- Closes the top of a gas-measuring chamber and hangs it under a buoy's deck.
- Datum: deck underside, z = 0, on the axis. The deck is 8 mm thick with a 50.5 mm hole; M4 x 20 screws with 1 mm washers come down at radius 35, at 45° and every 90°.
- A 1.5 mm rubber gasket against the deck, to be squeezed to 1.25 mm.
- Chamber tube: 60 mm outside, upper end at z = -17, bored to 55 mm for 8.5 mm; O-ring 51 x 2.
- Level probe on the axis: M8 stem, collar seat at z = -3 with an O-ring 8 x 1.5, nut above. Its 38 mm float rises to z = -11.
- From above: an M5 hose barb at x = -16 and an M8 water switch at x = 16.
- Neither gas nor lake water may leak; pump suction reaches 0.15 bar.
- Annual quantity: 50.

Tube, deck hole and probe share one axis, so the cap is turned from PVC rod and then drilled and tapped on the mill.

Below, a 54.8 mm spigot carries the O-ring in a 52 mm groove, squeezed by 25% in the tube. A recess 46 mm wide and 22 mm deep lets the float rise inside with 4 mm a side. The 13 mm of plastic above it holds the threads of barb and switch.

Above, a 50 mm boss passes through the deck and stands 2 mm proud, so the probe's nut and washer bear on the cap. A 58 mm step meets the deck and stands 1.25 mm above the 84 mm flange, which sets the gasket's squeeze however hard the screws are turned.

The M4 holes are blind, with over 3 mm of plastic below them, so the gasket seals the screws as well. A recess 1.15 mm deep round the stem's hole squeezes its O-ring.

The model, in FreeCAD:

```python
"""Chamber cap. Here z = 0 is the spigot's lower end; the deck's underside, the brief's datum, lies at z = 25."""

import math
import FreeCAD as App
import Part
from FreeCAD import Vector

PITCH = {3: 0.5, 4: 0.7, 5: 0.8, 6: 1, 8: 1.25, 12: 1.5}
SMALL_CORD_GAP = 1.15
RIM_Z = 290
HOOD_T = 3
DECK_T = 8
DECK_TOP = RIM_Z - HOOD_T
DECK_Z = DECK_TOP - DECK_T
CEILING_Z = 254
SPIGOT_D, SPIGOT_L, LEAD_IN = 54.8, 8, 0.6
TUBE_SEAT_D = 55
ORING_GROOVE_D = 52
ORING_GROOVE_W = 2.8
CAP_D, CAP_BOSS_D, CAP_H, CAP_SCREW_R, CAP_PORT_X = 84, 50, 35, 35, 16
CAP_THREAD, CAP_DRILLED = 11, 12.5  # blind, so that the gasket seals the screws too
RECESS_D, RECESS_DEEP = 46, 22
CAP_GASKET_GAP = 1.25
CAP_STOP_D = 58
CAP_FLANGE_TOP = DECK_Z - CAP_GASKET_GAP - CEILING_Z
STEM_HOLE_D = 8.2
STEM_SEAL_ROOM = 12
WET_THREAD = 8
BARB_THREAD = 9.2
DOWN = Vector(0, 0, -1)


def polar(r, bearing, z=0):
    return Vector(r * math.cos(math.radians(bearing)), r * math.sin(math.radians(bearing)), z)


def tapped_hole(d, deep, drilled, top):
    thread = Part.makeCylinder(d / 2, deep, top, DOWN)
    drill = Part.makeCylinder((d - PITCH[d]) / 2, drilled, top, DOWN)
    return thread.fuse(drill).removeSplitter()


CAP_BEARINGS = (45, 135, 225, 315)


def make_ring(bore, outside, thickness):
    return Part.makeCylinder(outside / 2, thickness).cut(Part.makeCylinder(bore / 2, thickness))


def oring_groove(z):
    return make_ring(ORING_GROOVE_D, TUBE_SEAT_D, ORING_GROOVE_W).translated(Vector(0, 0, z - ORING_GROOVE_W / 2))


CAP_BELOW = [(SPIGOT_D / 2 - LEAD_IN, 0), (SPIGOT_D / 2, 2 * LEAD_IN), (SPIGOT_D / 2, SPIGOT_L), (CAP_D / 2 - LEAD_IN, SPIGOT_L), (CAP_D / 2, SPIGOT_L + LEAD_IN)]
CAP_STOP_TOP = CAP_FLANGE_TOP + CAP_GASKET_GAP  # this step meets the deck and sets the gasket's squeeze
CAP_ABOVE = [(CAP_D / 2, CAP_FLANGE_TOP), (CAP_STOP_D / 2, CAP_FLANGE_TOP), (CAP_STOP_D / 2, CAP_STOP_TOP), (CAP_BOSS_D / 2, CAP_STOP_TOP),
             (CAP_BOSS_D / 2, CAP_H - LEAD_IN), (CAP_BOSS_D / 2 - LEAD_IN, CAP_H)]

groove = oring_groove(SPIGOT_L / 2)
outline = [(0, RECESS_DEEP), (RECESS_D / 2, RECESS_DEEP), (RECESS_D / 2, 0), *CAP_BELOW, *CAP_ABOVE, (0, CAP_H)]
profile = Part.Face(Part.makePolygon([Vector(x, 0, z) for x, z in outline + outline[:1]]))
cap = profile.revolve(Vector(0, 0, 0), Vector(0, 0, 1), 360)
cap = cap.cut(groove)
cap = cap.cut(Part.makeCylinder(STEM_HOLE_D / 2, CAP_H))
cap = cap.cut(Part.makeCylinder(STEM_SEAL_ROOM / 2, SMALL_CORD_GAP, Vector(0, 0, RECESS_DEEP)))  # for the level stem's O-ring
for bearing in CAP_BEARINGS:
    cap = cap.cut(tapped_hole(4, CAP_THREAD, CAP_DRILLED, polar(CAP_SCREW_R, bearing, CAP_FLANGE_TOP)))
cap = cap.cut(tapped_hole(5, BARB_THREAD, CAP_H, Vector(-CAP_PORT_X, 0, CAP_H)))
cap = cap.cut(Part.makeCylinder(WET_THREAD / 2, CAP_H, Vector(CAP_PORT_X, 0, 0)))  # tapped through

result = cap.removeSplitter()
Part.show(result)
```
